When a small levelling servo loses power, a fork on its horn must come to rest on a rubber pad, and this part holds that pad on the servo's side; ten are needed a year. From the output axis and the case's middle plane, the case offers M2 holes 14.8 mm to either side, 3 and 20 mm below the axis, in flanges 14.5 mm out, with a gear housing 22.6 mm wide between them that stands 17.5 mm out. The pad is 22 mm across and 6 mm thick with a 10.2 mm hole, centred 22.6 mm aside and 22.6 mm below the axis, with its back 22.5 mm out; a bracket 25 mm wide swings round the axis from 21 mm out, and the fork can press on the pad with 123 N, 30 mm from the axis, if the servo stalls at 3.7 N m.

The part has to bridge a raised housing, duck under a swinging bracket and carry a post, all within 8 mm. Sintered PA12 gives these levels in one piece, and needs no mould for ten a year.

It stands on the flanges at four M2 screws, with 4 mm of nylon under each head. A channel 23.6 mm wide passes the gear housing with 0.5 mm a side and 0.3 mm above it, and 4.7 mm of material bridge it.

Where the bracket swings, the ears are cut down to 18.5 mm from the case's middle, which leaves it 2.5 mm, and 0.5 mm over the screw heads. Between the ears the part is open.

A lobe reaches out beside the case to the pad's place. Its 10 mm post fills the pad's hole, so the fork's 123 N goes into the post and not into the glue. Its stress there is a few MPa.

The part in build123d (millimetres):

```python
"""Front pitch saddle."""

import math
from functools import cache
from typing import NamedTuple
from build123d import *

CLEAR = {2: 2.4, 2.5: 2.9, 3: 3.4, 4: 4.5, 5: 5.5, 6: 6.6}
CAP_HEAD = {2: (3.8, 2, 1.5), 2.5: (4.5, 2.5, 2), 3: (5.5, 3, 2.5), 4: (7, 4, 3), 5: (8.5, 5, 4), 6: (10, 6, 5)}
LEAD = 0.5  # gap between the saddle's face and the fork


class Servo(NamedTuple):
    """A bus servo about its output axis x, standing along z, with the brackets that it takes."""

    width: float
    top: float
    bottom: float
    flange: float  # half the depth over the mounting flanges
    face: float  # half the depth over the gear case
    horn: float  # half the depth over horn and idler
    horn_d: float
    ring: float  # radius of the horn's screws
    screw: float
    holes: tuple  # flange holes below the axis; the last takes the foot
    stand: float  # from the foot's underside to the axis
    reach: float  # from the axis to the top of the yoke
    yoke_w: float


MAST_SERVO = Servo(40, 13.5, 63, 17, 20, 24, 27, 11, 2.5, (6, 28, 50), 69, 31, 30)
FRONT_SERVO = Servo(35.6, 12, 48, 14.5, 17.5, 21, 22, 8, 2, (3, 20, 37), 54, 26, 25)
SHEET = 2
FLANGE_W = 6
HOLE_INSET = 3
STOPS = {MAST_SERVO: (35, 32, 5), FRONT_SERVO: (32, 48, 3)}  # the pad's distance from the axis, the angle at which the fork meets it, the fork's thickness
STOP_D = 22
STOP_T = 6
STOP_POST = 10
STOP_BEARING = 45
SADDLE_EAR = 4
SADDLE_EDGE = 4.5


def polar(radius, count, start=0):
    return [(radius * math.cos(a), radius * math.sin(a)) for a in (math.radians(start + 360 * k / count) for k in range(count))]


ON_FLOOR = (Align.CENTER, Align.CENTER, Align.MIN)


def flange_holes(servo, below):
    return [(side * (servo.width / 2 - HOLE_INSET), -z) for side in (-1, 1) for z in below]


def stop_post(servo):
    """On the servo's face, below the axis and toward its +y."""
    return polar(STOPS[servo][0], 1, STOP_BEARING - 90)[0]


def stop_seat(servo):
    """From the case's middle to the face under the pad."""
    return servo.horn + SHEET - LEAD


@cache
def make_stop_saddle(servo, side):
    """Bridges the gear case on the servo's +x or -x face, and holds the pad on a post."""
    high, low, post = SADDLE_EDGE - servo.holes[0], -servo.holes[1] - SADDLE_EDGE, stop_post(servo)
    half, gears, below_yoke = servo.width / 2 - HOLE_INSET + SADDLE_EDGE, servo.width - 2 * FLANGE_W, -servo.yoke_w / 2 - 3
    holes = flange_holes(servo, servo.holes[:2])
    with BuildPart() as saddle:
        with BuildSketch(Plane.YZ.offset(servo.flange)):
            Polygon((-half, high), (-half, low), (half, low), post, (post[0] + STOP_D / 4, post[1] + STOP_D / 4), (half, high), align=None)
            with Locations(post):
                Circle(STOP_POST / 2 + 3)
        extrude(amount=stop_seat(servo) - servo.flange)
        with Locations((0, 0, below_yoke)):
            Box(4 * servo.horn, gears, servo.bottom, align=ON_FLOOR, mode=Mode.SUBTRACT)
        Box(2 * servo.face + 0.6, gears, 2 * servo.bottom, mode=Mode.SUBTRACT)
        with Locations((servo.flange + SADDLE_EAR, 0, below_yoke)):  # the yoke's leg swings over the ears
            Box(servo.horn, 2 * servo.width, servo.bottom, align=(Align.MIN, Align.CENTER, Align.MIN), mode=Mode.SUBTRACT)
        with Locations(*[Plane.YZ.offset(stop_seat(servo)).location * Pos(*p) for p in holes]):
            CounterBoreHole(CLEAR[servo.screw] / 2, CAP_HEAD[servo.screw][0] / 2 + 0.3, stop_seat(servo) - servo.flange - SADDLE_EAR)
        with Locations(Plane.YZ.offset(stop_seat(servo)).location * Pos(*post)):
            Cylinder(STOP_POST / 2, STOP_T, align=ON_FLOOR)
        if side < 0:
            mirror(about=Plane.YZ, mode=Mode.REPLACE)
    return saddle.part


result = make_stop_saddle(FRONT_SERVO, 1)
```
